The hub drives one side of a rover wheel made of ten spring-steel spokes, 36 degrees apart. Measure from the face toward the wheel's other hub. Each spoke is 0.4 mm thick and 60 mm wide, lies from 1.5 to 61.5 mm, and ends 15.5 mm from the axis with a 0.6 mm backing leaf behind it. Both have 3.5 mm eyes at 20.2 mm radius, 7.5 and 19.5 mm from the face, for M4 dog-point screws with 2.5 mm dogs. A straight driver must reach these from the wheel's open side, between two spokes.

The shaft has a 17 mm square up to 34 mm; beyond it lies a 24 mm neck on one wheel and a 24 mm end cap on the other. Drive torque is 14 N m. When the wheel is coiled for transport, which takes about 16 N m, the spokes are bent hard back over the hub, away from their leaves; their steel yields at 1,567 MPa and must not take a set. Ten hubs a year, in dust.

The spokes' bending decides the shape. A plain slot sets no limit to their bend at its edge, so in the drum each slot opens like a trumpet on a 30 mm radius from 24 mm outward. There a spoke bears 206,000 × 0.2 / 30.2 = 1,360 MPa, under yield. The nose ends 23.5 mm from the axis, before this flare, so the last 27.5 mm of each spoke's width leaves a plain slot. Coiling puts 16 / 10 = 1.6 N m on each spoke; taken whole as bending at the slot's edge, that is 6 × 1,600 / (60 × 0.4²) = 1,000 MPa, also under yield. The slots are 1.1 mm wide for 1.0 mm of steel.

I turn the hub from 6061-T6: a 72 mm drum, 34 mm long, holds the screws, and a 47 mm nose carries the slots on to 61.5 mm, where the spokes end. Pockets between the slots take weight out of the drum's ends and leave the nose as ribs.

The square is broached from a 17.5 mm pilot bore. Its corners stay 3.4 mm from the slots' floors. The nose is bored 25 mm to clear the neck or the cap.

Two screws per slot meet the steel at 35 degrees and lean 25 degrees toward the nose, which brings the driver out between two spokes. Such holes leave the drum at a slant, so each starts in a 6 mm ball-milled spot face.

The part in FreeCAD (millimetres):

```python
"""Keyed hub."""

import math
import FreeCAD as App
import Part
from FreeCAD import Vector

COARSE = {3: 0.5, 4: 0.7, 5: 0.8, 6: 1}  # ISO 261 pitches
LEAD_IN = 0.5
STRIPS = 10
STRIP_T, STRIP_W, LANE_GAP = 0.4, 60, 4
HUB_D, HUB_L, HUB_GAP = 72, 34, 1
HUB_NOSE_D = 47
HUB_NOSE_BORE = 25
SLOT_W = 0.5
SLOT_R = 15.4
FLARE_FROM, FLARE_R = 24, 30  # a slot opens like a trumpet, and a spoke that lies on its wall bears 1360 MPa
ROOT_LEAF_T = 0.6
ANCHOR_R, ANCHOR_Z = 19, (7, 19)
ANCHOR_ANGLE, ANCHOR_LEAN = 35, 25  # to the strip, and toward the nose: a straight driver passes between two spokes and out of the wheel's side
ANCHOR_D = 4
ANCHOR_L = 16
ANCHOR_TAP, ANCHOR_DRILL = 1.5, -1  # where thread and hole end, along the screw from the strip's middle
SPOT_D, SPOT_RISE = 6, 0.8  # a ball-milled spot face, centred on each screw's axis so far outside the drum: the drill starts square at its bottom
HUB_POCKET, HUB_POCKET_R, HUB_POCKET_DEPTH = ((18, 0), (30, -3.7), (30, 3.7)), 3.2, 5
SQUARE = 17
SQUARE_PILOT = 17.5
FLANGE_ROOM_D = 31
HUB_TOP = (LANE_GAP - HUB_GAP) / 2 + STRIP_W
ANCHOR_WAY = (App.Rotation(Vector(0, 1, 0), -ANCHOR_LEAN) * App.Rotation(Vector(0, 0, 1), -ANCHOR_ANGLE)).multVec(Vector(1, 0, 0))
ANCHOR_PLAN = Vector(ANCHOR_WAY.x, ANCHOR_WAY.y, 0).normalize()
ANCHOR_ENTRY = (math.sqrt((HUB_D / 2) ** 2 - (ANCHOR_R * ANCHOR_PLAN.y) ** 2) - ANCHOR_R * ANCHOR_PLAN.x) / ANCHOR_WAY.dot(ANCHOR_PLAN)  # where a screw's axis leaves the drum


def anchors(along):
    """A point on each anchor screw's axis, so far from where it crosses its strip, and the way toward its head."""
    turns = [App.Rotation(Vector(0, 0, 1), k * 360 / STRIPS) for k in range(STRIPS)]
    return [(turn.multVec(Vector(ANCHOR_R, 0, z) + ANCHOR_WAY * along), turn.multVec(ANCHOR_WAY)) for turn in turns for z in ANCHOR_Z]


def around(shape, start=0):
    """One copy of the shape per strip, about z."""
    return [shape.rotated(Vector(0, 0, 0), Vector(0, 0, 1), start + k * 360 / STRIPS) for k in range(STRIPS)]


def half_section(points):
    """A closed outline of (radius, z) points, to revolve."""
    return Part.Face(Part.makePolygon([Vector(r, 0, z) for r, z in [*points, points[0]]]))


def hub_pocket():
    corners = [Vector(x, y, 0) for x, y in HUB_POCKET]
    return Part.Face(Part.makePolygon([*corners, corners[0]])).makeOffset2D(HUB_POCKET_R)


def hub_slot(leaf):
    """Along x. Two anchor screws clamp the strip, and any leaf behind it, on the wall at +y, with their dogs in the eyes."""
    width, middle = SLOT_W + leaf, (STRIP_T + leaf - SLOT_W) / 2
    sweep = math.asin((HUB_D / 2 + 1 - FLARE_FROM) / FLARE_R)  # the flare runs out 1 mm outside the drum

    def wall(side):
        """The slot's inner corner, then the start, middle and end of its flare."""
        flare = [Vector(FLARE_FROM + FLARE_R * math.sin(a), middle + side * (width / 2 + FLARE_R * (1 - math.cos(a))), 0)
                 for a in (0, sweep / 2, sweep)]
        return [Vector(SLOT_R, middle + side * width / 2, 0), *flare]

    low, high = wall(-1), wall(1)
    return Part.Face(Part.Wire([
        Part.LineSegment(low[0], low[1]).toShape(),
        Part.Arc(low[1], low[2], low[3]).toShape(),
        Part.LineSegment(low[3], high[3]).toShape(),
        Part.Arc(high[3], high[2], high[1]).toShape(),
        Part.LineSegment(high[1], high[0]).toShape(),
        Part.LineSegment(high[0], low[0]).toShape(),
    ]))


def hub_outlines(bore, nose_bore, recess):
    """Radius and z, from the nose's end: the outside, and the bore."""
    nose, drum, mouth, seat = HUB_NOSE_D / 2, HUB_D / 2, nose_bore / 2, bore / 2
    shoulder = [(mouth, HUB_L), (seat + LEAD_IN, HUB_L), (seat, HUB_L - LEAD_IN)] if mouth > seat else []
    room = [(FLANGE_ROOM_D / 2, recess), (FLANGE_ROOM_D / 2, 0)] if recess else []
    return ([(nose - LEAD_IN, HUB_TOP), (nose, HUB_TOP - LEAD_IN), (nose, HUB_L), (drum - LEAD_IN, HUB_L), (drum, HUB_L - LEAD_IN), (drum, LEAD_IN), (drum - LEAD_IN, 0)],
            [(mouth + LEAD_IN, HUB_TOP), (mouth, HUB_TOP - LEAD_IN), *shoulder, (seat, recess + LEAD_IN), (seat + LEAD_IN, recess), *room])


def slotted_hub(bore, nose_bore=HUB_NOSE_BORE, recess=0, leaf=0):
    """z = 0 faces the other hub."""
    outside, inside = hub_outlines(bore, nose_bore, recess)
    pocket, slot = hub_pocket(), hub_slot(leaf)
    hub = half_section([*outside, *inside[::-1]]).revolve(Vector(0, 0, 0), Vector(0, 0, 1), 360)
    for floor, depth in ((HUB_POCKET_DEPTH, -HUB_POCKET_DEPTH), (HUB_L - HUB_POCKET_DEPTH, HUB_TOP)):
        cutter = pocket.translated(Vector(0, 0, floor)).extrude(Vector(0, 0, depth))
        hub = hub.cut(around(cutter, 180 / STRIPS))
    hub = hub.cut([Part.makeSphere(SPOT_D / 2, point, way) for point, way in anchors(ANCHOR_ENTRY + SPOT_RISE)])
    hub = hub.cut([Part.makeCylinder(ANCHOR_D / 2, HUB_D / 2, point, way) for point, way in anchors(ANCHOR_TAP)])
    hub = hub.cut([Part.makeCylinder((ANCHOR_D - COARSE[ANCHOR_D]) / 2, ANCHOR_L, point, way) for point, way in anchors(ANCHOR_DRILL)])
    cutter = slot.translated(Vector(0, 0, -1)).extrude(Vector(0, 0, HUB_TOP + 2))
    return hub.cut(around(cutter))


blank = slotted_hub(SQUARE_PILOT, leaf=ROOT_LEAF_T)
hub = blank.cut(Part.makeBox(SQUARE, SQUARE, HUB_L, Vector(-SQUARE / 2, -SQUARE / 2, 0)))

result = hub.removeSplitter()
Part.show(result)
```
